- Takes six 0.4 mm wires, a 1.2 mm bundle, from a finger's link into its turning fingertip, and closes the chamber where they coil.
- Datum: the tip joint's axis; x forward, y along the axis, z to the finger's back. Angles run from forward over the back.
- Link's end face: x −11. The wires leave it at y 0.3, z 5.8.
- Plate at y −9: peg holes 1.8 mm wide and deep, at radius 6.2, 225° and 315°; an 8 mm bearing stands 0.3 mm proud.
- Cheek at y 9.
- Motor pad between them: from the end face to x −7.5 and from y 2.8 to the cheek, top at z 7.2, on an 11.6 mm round boss about y 5.1, z 0. Above the pad, a 1.3 mm radius fills the corner between end face and cheek. Its screw, at x −9.9, y 5.1, must be reachable from above with a 0.9 mm key.
- Fingertip drum: 16.6 mm across, rim at y −5.9, hub 6.6 mm, with the shaft's 7 mm flange on its end, from y −8.1 to −8.5. It turns 0 to 90°. Wires enter at radius 6.1, between 90° and 40°.
- Nothing may stand above z 8.5. Fifteen a year.

The wires start near the middle of the link and must reach a chamber at its side, so the guide is a lid with an arm. Both are printed as one piece in PA12.

The arm lies against the link's end face, which closes its 2.2 mm trough. Beyond the trough it thins to a 1 mm strip, passes 0.1 mm over the motor pad and, once filed, ends 0.1 mm from the far cheek. Held between plate and cheek, with two pegs in the plate, the guide needs no screws. These alone would let it rock: the arm's end could lift 0.3 mm, to z 8.6, and the lid's lower edge would then touch the drum. Once the plate is on, the strip is therefore pressed down on the pad and its end fixed to the cheek with a dot of silicone from above. The arm's top lies only 0.2 mm under the z 8.5 limit, so the end's upper edge has a 0.5 mm bevel for the dot to lie in, and the dot is wiped off level with the cheek. A rib along the drum stiffens the arm and stays 0.5 mm clear of it. The arm's own lower edge is cut back to the same curve; left square, it would pass only 0.2 mm from the drum and could rub. A 1.4 mm notch lets the key through to the motor's screw.

A PA12 print can be 0.3 mm off, which is more than the 0.1 mm gaps allow. The arm is therefore drawn and printed 0.3 mm too long, to y 9.2, and the bevel and chamfer at its end 0.3 mm deeper, so that they have their full size once it is shortened. Its end, the 1 mm chamfer there that clears the corner's radius, its back, top and underside, the pegs and the lid are filed to size until the guide slides in, stays under z 8.5 and lets the drum turn freely.

The lid is 2.8 mm thick and lies 0.3 mm off the drum's rim. Its 7.6 mm bore clears the hub, and the shaft's flange by 0.3 mm, with a relief for the bearing. A curved port lets the wires in along their turn.

The part in build123d (millimetres):

```python
"""Tip guide. The lid of the chamber round the tip joint, J3. Its arm leads across the link's end to where the wires leave it, and reaches on to the far cheek. The tip joint's axis lies at x = 48 here, not at 0; y and z are the brief's."""

import math
from collections import namedtuple
from build123d import *

LINK_L = 48
PITCH = {1.6: 0.35, 2: 0.4, 2.5: 0.45, 3: 0.5, 4: 0.7, 6: 1.0}
REAM_STOCK, REAM_ROOM = 0.2, 0.5  # the drill is that much smaller than the reamer, and goes that much deeper
HALF_H = 8.5
FORK_Y = 9
DRUM_R = 8.3
GUIDE_ROOM = 8.8
GUIDE_Y, GUIDE_WALL, GUIDE_BORE, GUIDE_RELIEF, GUIDE_PLAY = 6.2, 0.8, 7.6, (8.4, 0.4), 0.1  # the guide is the chamber's lid, and stands still
DUCT_W, PORT_R, GUIDE_PEG, GUIDE_PEGS = 2.2, 6.1, (1.6, 1.5, 6.2), (225, 315)
Loop = namedtuple("Loop", "port exit length floor")  # the port's first and last angle, the angle at which the turn leaves the drum, its length, the chamber's floor
J3_LOOP = Loop((90, 40), 30, 37, -2.8)
CAGE_FLAT = 3.85
CAGE_LAND = CAGE_FLAT + 0.05
DIMPLE = 9.9
J3_LANE = FORK_Y - CAGE_LAND
ROOT_END = 13.5
LINK_END = 37
PAD_Z = 7.2
ARM_END = 40.6
ARM_Z = (4.2, 8.3)
ARM_RIB = (43, 5.6)
FILE_STOCK = 0.3  # the arm is printed that much too long, and filed to fit
WRIST_PIN_D = 3
Bore = namedtuple("Bore", "at way d depth sink tap ream", defaults=(0, 0, False))
FORWARD = (1, 0, 0)
ON_FLOOR = (Align.CENTER, Align.CENTER, Align.MIN)


def drill(bores):
    """Cuts the holes into the part that is being built."""
    for hole in bores:
        with Locations(Plane(hole.at, z_dir=hole.way)):
            Cylinder((hole.d - (PITCH[hole.d] if hole.tap else 0)) / 2, hole.depth, align=ON_FLOOR, mode=Mode.SUBTRACT)
            if hole.tap:
                Cylinder(hole.d / 2, hole.tap, align=ON_FLOOR, mode=Mode.SUBTRACT)
            if hole.ream and hole.d <= WRIST_PIN_D:
                Cylinder((hole.d - REAM_STOCK) / 2, hole.depth + REAM_ROOM, align=ON_FLOOR, mode=Mode.SUBTRACT)
            if hole.sink:
                Cone(hole.sink / 2, hole.d / 2 - 0.1, (hole.sink - hole.d) / 2 + 0.1, align=ON_FLOOR, mode=Mode.SUBTRACT)


def side(y):
    """Sketch plane (x, z) at y; it extrudes toward -y."""
    return Plane.XZ.offset(-y)


def across(x):
    """Sketch plane (y, z) at x."""
    return Plane.YZ.offset(x)


def level(z):
    return Plane.XY.offset(z)


def span(u0, u1, v0, v1, radius=0, mode=Mode.ADD):
    """A rectangle between four edges, in the sketch that is being drawn."""
    with Locations(((u0 + u1) / 2, (v0 + v1) / 2)):
        if radius:
            RectangleRounded(abs(u1 - u0), abs(v1 - v0), radius, mode=mode)
        else:
            Rectangle(abs(u1 - u0), abs(v1 - v0), mode=mode)


def disc(u, v, d, mode=Mode.ADD):
    with Locations((u, v)):
        Circle(d / 2, mode=mode)


def slot(u0, u1, v, width, mode=Mode.ADD):
    with Locations(((u0 + u1) / 2, v)):
        SlotOverall(abs(u1 - u0), width, mode=mode)


def polar(r, angle):
    return r * math.cos(math.radians(angle)), r * math.sin(math.radians(angle))


def round_joint(x, r, angle):
    """The point (x, z) at that radius and angle from the joint at x."""
    return x + polar(r, angle)[0], polar(r, angle)[1]


def guide_lid(x, loop, start):
    """The lid of the chamber round the joint at x. A duct, which the plate closes, leads from start to the port in its floor."""
    s = math.copysign(1, loop.floor)
    face, inward = side(s * FORK_Y), (0, -s, 0)
    with BuildSketch(face, mode=Mode.PRIVATE) as lid:
        disc(x, 0, 2 * DRUM_R)
    extrude(lid.sketch, amount=FORK_Y - GUIDE_Y, dir=inward)
    with BuildSketch(face, mode=Mode.PRIVATE) as pegs:
        for angle in GUIDE_PEGS:
            disc(*round_joint(x, GUIDE_PEG[2], angle), GUIDE_PEG[0])
    extrude(pegs.sketch, amount=-GUIDE_PEG[1], dir=inward)
    with BuildSketch(face, mode=Mode.PRIVATE) as duct:
        with BuildLine(mode=Mode.PRIVATE):
            end = round_joint(x, PORT_R, loop.port[0])
            way = Line(start, end) if math.isclose(start[1], end[1]) else TangentArc(start, end, tangent=(1, 0))
        SlotArc(way, DUCT_W)
    extrude(duct.sketch, amount=FORK_Y - GUIDE_Y - GUIDE_WALL, dir=inward, mode=Mode.SUBTRACT)
    with BuildSketch(face, mode=Mode.PRIVATE) as port:
        with BuildLine(mode=Mode.PRIVATE):
            arc = CenterArc((x, 0), PORT_R, loop.port[1], loop.port[0] - loop.port[1])
        SlotArc(arc, DUCT_W)
    extrude(port.sketch, amount=FORK_Y - GUIDE_Y, dir=inward, mode=Mode.SUBTRACT)
    drill([Bore((x, s * FORK_Y, 0), inward, *size) for size in ((GUIDE_BORE, FORK_Y - GUIDE_Y), GUIDE_RELIEF)])


ARM_X = LINK_END + 2 * GUIDE_PLAY + DUCT_W / 2  # where the wires lie in the arm
ARM_Y = FORK_Y - GUIDE_PLAY + FILE_STOCK  # the arm's end, before it is filed

back = LINK_END + GUIDE_PLAY
with BuildPart() as guide:
    with BuildSketch(across(back)):
        span(-FORK_Y, 0, *ARM_Z)
        disc(0, PORT_R, 2 * (PORT_R - ARM_Z[0]))
        span(0, PORT_R - ARM_Z[0], PORT_R, ARM_Z[1])
        span(0, ARM_Y, PAD_Z + GUIDE_PLAY, ARM_Z[1])
    extrude(amount=ARM_END - back)
    chamfer(guide.edges().filter_by(Axis.Z).group_by(Axis.Y)[-1].sort_by(Axis.X)[0], 1 + FILE_STOCK)  # clears the corner's radius
    chamfer(guide.edges().filter_by(Axis.X).group_by(Axis.Y)[-1].sort_by(Axis.Z)[-1], 0.5 + FILE_STOCK)  # the dot of silicone lies here
    with BuildSketch(side(ARM_Y)):  # a rib along the drum stiffens it
        span(ARM_END, ARM_RIB[0], ARM_RIB[1], ARM_Z[1])
    extrude(amount=ARM_Y + FORK_Y)
    with BuildSketch(side(ARM_Y)):  # arm and rib both clear the drum
        disc(LINK_L, 0, 2 * GUIDE_ROOM)
    extrude(amount=ARM_Y + FORK_Y, mode=Mode.SUBTRACT)
    with BuildSketch(level(PAD_Z)):  # the key reaches the motor's screw through this notch
        slot(ROOT_END, LINK_L - DIMPLE + 0.7, J3_LANE, 1.4)
    extrude(amount=HALF_H, mode=Mode.SUBTRACT)
    with BuildSketch(side(-GUIDE_Y)):
        span(back, LINK_L, *ARM_Z)
    extrude(amount=FORK_Y - GUIDE_Y)
    with BuildSketch(side(0)):  # the trough, which the link's end face closes
        slot(ROOT_END, ARM_X + DUCT_W / 2, PORT_R, DUCT_W)
    extrude(amount=FORK_Y, mode=Mode.SUBTRACT)
    drill([Bore((back, 0, PORT_R), FORWARD, DUCT_W, DUCT_W - 0.2)])
    guide_lid(LINK_L, J3_LOOP, (ARM_X, PORT_R))

result = guide.part
```
